Two 32004 X tapered roller bearings stand back to back on a 20.01 mm shaft, and this piece keeps their inner rings apart while a screw clamps the stack with up to 5 kN. The outer rings rest on a web 6.01 mm thick, the inner rings' facing ends are 26 mm across, and the pair needs a preload of about 500 N, which comes when the inner rings stand 0.01 mm closer than the outer ones; bearing widths vary from pair to pair. Make 400 a year.

Length is the only critical size here. It is nominally 6 mm, 0.01 mm less than the web, and both faces are ground to suit each pair of bearings. The blank is turned longer to leave stock for that.

C45 tube is stiff enough unhardened: 5 kN over a 25 / 20.1 mm ring shortens it by about 0.001 mm, a tenth of the preload setting. The bore clears the shaft by 0.09 mm, so the spacer slides on and its faces settle against the rings. The 25 mm outside stays within the rings' 26 mm ends, clear of the rollers. Chamfers of 0.3 mm keep burrs off the clamped faces.

The part in CadQuery (millimetres):

```python
"""Inner spacer."""

import cadquery as cq

SMALL_EDGE = 0.3
TAPER_BORE = 20
SPACER_L = 6
SPACER_PLAY = 0.1
INNER_SHOULDER_D = 25

spacer = (
    cq.Workplane("XY")
    .circle(INNER_SHOULDER_D / 2)
    .circle((TAPER_BORE + SPACER_PLAY) / 2)
    .extrude(SPACER_L)
    .edges("%CIRCLE")
    .chamfer(SMALL_EDGE)
)

result = spacer
```
